In a robot thumb this is the first long bone, 200 a year. With the bend hinge as origin, x points to the tip and z to the back. The thumb's base is 11 mm wide, with a 10 mm round end, and the bone bends 55° on it on a 2 mm pin. At (35, 0) the next link's fork, with an 11.6 mm gap, turns 90°. A curl cable passes the back of a 6 mm pulley on the bend hinge and must leave on the next joint's palm side. A bend cable from (-7.7, -11.2), taken with the bone open, ends here, with a lever of about 10 mm. Each pulls with up to 66 N. Two return springs need anchors: one 4.8 mm across, from the base at (-9.9, 10.6) when open, which must clear the curl cable at full bend, and one 4.2 mm across, from the next link. A coupling cable, doubled, starts here round a 4.1 mm radius drum at the next joint. The thumb's pad, 81 mm out, bears 12 N. It works indoors.

The root sees the most bending, 12 N × 81 mm = 0.97 N m. There the bone is a fork round the base, 20.5 mm wide with cheeks of 4.45 mm. It is printed solid in PLA on its back, so that the layers run along the thumb, and its pin holes are reamed in a jig.

At the far end an 11 mm tongue enters the next fork and carries the coupling cable's drum and tie pin. A pulley at (22.7, -5.6) steers the curl cable down toward the palm side of that joint. It slides in from the front, through the cable's own channel.

The bend cable runs in a 1.4 mm slot to a knot pocket at z = -9.3, which gives the lever asked for. A crest 10 mm wide holds the root spring's pin 11.5 mm above the axis, so the coils stay clear of the curl cable. Shoulders meet the base when open and at full bend.

The part in FreeCAD (millimetres):

```python
"""Thumb metacarpal."""

import math
import FreeCAD as App
import Part
from FreeCAD import Vector

PIN_D = 2
PIN_TIGHT = 1.99
PIN_FREE = 2.1
LEAD_IN, SPOT_D = 0.3, 3.2  # each pin enters by a chamfer, and the ram stops on the spot face round it
SIDE_PLAY = 0.3  # beside each hinge cheek
PULLEY_SLOT = 2.8
CABLE_SLOT = 1.4
COUPLING_SLOT = 1.6  # the doubled coupling cable runs on equal drums close beside the curl cable
COUPLING_Y = (CABLE_SLOT + COUPLING_SLOT) / 2
COUPLING_RELIEF = 0.6
LINK_SPRING_OUTER = 4.2  # 3.9 to 7.4 N; 19 N mm when open, against 2 to 4 of the outer links' weight
ROOT_SPRING_OUTER = 4.8  # 1.8 to 4.2 N; 20 N mm when open, against 12 of the thumb's weight
SPRING_SLOT, ROOT_SLOT = LINK_SPRING_OUTER + 0.4, ROOT_SPRING_OUTER + 0.4
FLEX = 90  # of the joint at the far end; the root bends 55
KNEE = -6.2  # the faces on which a straight middle link stops


class THUMB:
    joint, hook, root_hook, pulleys = (35, 0), (5, 5), (5.6, 11.5), [(22.7, -5.6)]
    tongue, hub, drum = 11, 4.5, 4.1
    arch = [(7.5, -7.6), (13.7, -13.8)]
    root_pin, spring_pin, loop_pin, pulley_pins = 18, 16, 10, (18,)  # lengths of the pins


CATCH, SHORT_PIN = (-4.1, 4.9), 10  # the long spring's pin in a middle link; length of the pins of the short springs and in the tips
METACARPAL_ROWS = [(-6.5, 10.25, 10, 3.5, 0.7), (10, 10.25, 10, 3, 0.7), (30, 10, 7.4, 1.5, 0.7)]
METACARPAL_DEPTH = 12.8
BASE_R = 5.5
ROOT_HUB = 5
BEND_KNOT = (13.5, -9.3)
ROOT_SHOULDER = [(4, -5.3), (11.1, -13.5)]  # meets the base at full bend
ROOT_BRIDGE = [(-3.4, 4.4), (-3.4, 10.5)]  # meets the base when open


def turned(point, angle, origin=(0, 0)):
    """A link's point (x, z) after the link has bent by angle about its joint at origin."""
    c, s = math.cos(math.radians(angle)), math.sin(math.radians(angle))
    return origin[0] + point[0] * c + point[1] * s, origin[1] - point[0] * s + point[1] * c


def outline(corners, radii):
    """The edges of a polygon, each corner rounded by its radius; the last edge closes it."""
    count = len(corners)
    bends = []
    for i, (corner, r) in enumerate(zip(corners, radii)):
        if r:
            before = (corners[i - 1] - corner).normalize()
            after = (corners[(i + 1) % count] - corner).normalize()
            half = before.getAngle(after) / 2
            reach = r / math.tan(half)
            middle = corner + (before + after).normalize() * (r / math.sin(half) - r)
            bends.append((corner + before * reach, middle, corner + after * reach))
        else:
            bends.append((corner, corner, corner))
    edges = []
    for i, bend in enumerate(bends):
        if radii[i]:
            edges.append(Part.Arc(*bend).toShape())
        edges.append(Part.LineSegment(bend[2], bends[(i + 1) % count][0]).toShape())
    return edges


def across(points, width, y=0):
    """A side profile (x, z), extruded evenly to both sides of y; a third number rounds that corner."""
    corners = [Vector(p[0], y - width / 2, p[1]) for p in points]
    radii = [p[2] if len(p) == 3 else 0 for p in points]
    return Part.Face(Part.Wire(outline(corners, radii))).extrude(Vector(0, width, 0))


def hub(xz, d, width):
    """A round boss or pocket across a link."""
    return Part.makeCylinder(d / 2, width, Vector(xz[0], -width / 2, xz[1]), Vector(0, 1, 0))


def cross_holes(link, holes):
    """Pin holes across a link: place, diameter, and the y at which the pin enters."""
    way = Vector(0, 1, 0)
    for (x, z), d, y in holes:
        link = link.cut(hub((x, z), d, 30))
        # The lead-in, and the spot face of a pressed pin
        r = d / 2 + LEAD_IN
        link = link.cut(Part.makeCone(0, r, r, Vector(x, y - r, z), way))
        if d == PIN_TIGHT:
            link = link.cut(Part.makeCylinder(SPOT_D / 2, 6, Vector(x, y, z), way))
    return link


def tongue_nose(link, x, width):
    """Lead-in on both flanks of a tongue that ends at x."""
    for side in (-1, 1):
        points = [(x - 1.5, side * (width / 2 + 0.25)), (x + 0.5, side * (width / 2 - 0.75)), (x + 0.5, side * (width / 2 + 0.25))]
        wire = Part.makePolygon([Vector(px, py, -14) for px, py in points + points[:1]])
        link = link.cut(Part.Face(wire).extrude(Vector(0, 0, 22)))
    return link


def digit_section(x, half, back, crease, crown, depth):
    """Across a link: an arched back, a crease along each side and a half-round palm side."""
    points = [(half, half - depth), (half, crease), (crown * half, back), (-crown * half, back), (-half, crease), (-half, half - depth)]
    corners = [Vector(x, y, z) for y, z in points]
    edges = outline(corners, [0, 0, 0.45 * half, 0.45 * half, 0, 0])
    edges[-1] = Part.Arc(corners[-1], Vector(x, 0, -depth), corners[0]).toShape()
    return Part.Wire(edges)


def coupling_pin(d):
    """The coupling cable is doubled round this pin, close behind the drum so that the two joints bend alike."""
    return d.joint[0] - d.drum - 1.7, d.joint[1]


def link_front(d):
    """The far end of a digit's first link: it stops the next link when open and at full bend."""
    (x0, z0), (x1, z1) = (turned(p, FLEX) for p in d.arch)
    far = (x0 + (x1 - x0) * (-14 - z0) / (z1 - z0), -14)
    return [turned(p, 0, d.joint) for p in (far, (x0, z0), (KNEE, 0), (KNEE, 14))]


def link_tongue(link, d):
    """The tongue of a first link, with the spring's channel, the coupling drum and the slot of the cable's loop."""
    (x, z), top, back = d.joint, d.arch[0][0] - 0.1, CATCH[1] - PIN_D / 2 - SIDE_PLAY
    link = link.fuse(across([(x - 8, z - top), (x - 3, z - top, 2), (x + 0.6 * d.hub, z - 0.75 * d.hub), (x, z + back), (x - 8, z + back)], d.tongue)).removeSplitter()
    link = link.fuse(hub(d.joint, 2 * d.hub, d.tongue)).removeSplitter()
    link = link.cut(across([(x - 8, -14), (x - 8, z - 1.4), (x, z - 3.5), (x, z - 1), (x + 6, z - 1), (x + 6, -14)], CABLE_SLOT))
    loop = coupling_pin(d)
    link = link.cut(across([(loop[0] - 1.9, z + d.hub), (loop[0] - 1.9, loop[1] - 1.2), (loop[0] - COUPLING_RELIEF, z - d.drum), (loop[0] - COUPLING_RELIEF, -14),
                            (x + 6, -14), (x + 6, z - 1), (x, z - 1), (x - 2.6, z + d.hub)], COUPLING_SLOT, COUPLING_Y))
    link = link.fuse(hub(d.joint, 2 * d.drum, d.tongue)).removeSplitter()
    link = tongue_nose(link, x + d.hub, d.tongue)
    floor = z - CATCH[0] - LINK_SPRING_OUTER / 2  # under the spring at full bend
    return link.cut(across([(d.hook[0] - 2.1, 14), (d.hook[0] - 2.1, floor), (x + 6, floor), (x + 6, 14)], SPRING_SLOT))


def gripped(pins):
    """Holes of pins (place, length) that are pressed in until they lie evenly in their link."""
    return [(xz, PIN_TIGHT, length / 2) for xz, length in pins]


def loop_pin_middle(d):
    """The coupling cable's pin ends flush with the tongue's flank on the cable's side; its knurl lies in solid plastic."""
    return (d.tongue - d.loop_pin) / 2


def first_holes(d):
    pins = [((0, 0), d.root_pin), *zip(d.pulleys, d.pulley_pins), (d.hook, d.spring_pin), (d.root_hook, SHORT_PIN)]
    return [(d.joint, PIN_FREE, d.tongue / 2), (coupling_pin(d), PIN_TIGHT, loop_pin_middle(d) + d.loop_pin / 2), *gripped(pins)]


link = Part.makeLoft([digit_section(*row, METACARPAL_DEPTH) for row in METACARPAL_ROWS], True, True)
link = link.common(across([(-6, -5.3, 5), *ROOT_SHOULDER, *link_front(THUMB), ROOT_BRIDGE[1], (ROOT_BRIDGE[0][0], 6.5), (-6, 3, 3)], 30))
link = link.fuse(across([(0.5, 9), (THUMB.root_hook[0], THUMB.root_hook[1] + 4, 2.4), (10.7, 9)], SHORT_PIN)).removeSplitter()
link = link_tongue(link, THUMB)
# Fork round the base, the root spring's slot and the curl cable's channel
link = link.cut(across([(-8, -6), ROOT_SHOULDER[0], (0, 0), ROOT_BRIDGE[0], (ROOT_BRIDGE[0][0], 14), (-8, 14)], 2 * (BASE_R + SIDE_PLAY)))
link = link.cut(hub((0, 0), 2 * ROOT_HUB + 0.8, 2 * (BASE_R + SIDE_PLAY)))
link = link.cut(across([(-8, 0), (1, 0), (8.6, 7.6), (8.6, 15), (-8, 15)], ROOT_SLOT))
link = link.cut(across([(0, 4.2), (12.5, 4.2), (12.5, 1.2), (23, -1.4), (27, -1.4), (31, -3.6), (35, -4.7), (40, -4.7), (40, -13), (22, -9), (19, -9), (17, -3), (0, 0)], PULLEY_SLOT))
# The bend cable's slot and the pocket for its knot
link = link.cut(across([(4, BEND_KNOT[1] + 0.8), (BEND_KNOT[0], BEND_KNOT[1] + 0.8), (BEND_KNOT[0], BEND_KNOT[1] - 0.8), (4, -14.5)], CABLE_SLOT))
link = link.cut(Part.makeCylinder(3.2 / 2, BEND_KNOT[1] + 1.8 + 14, Vector(BEND_KNOT[0] + 1, 0, -14)))
link = cross_holes(link, first_holes(THUMB))

result = link.removeSplitter()
Part.show(result)
```
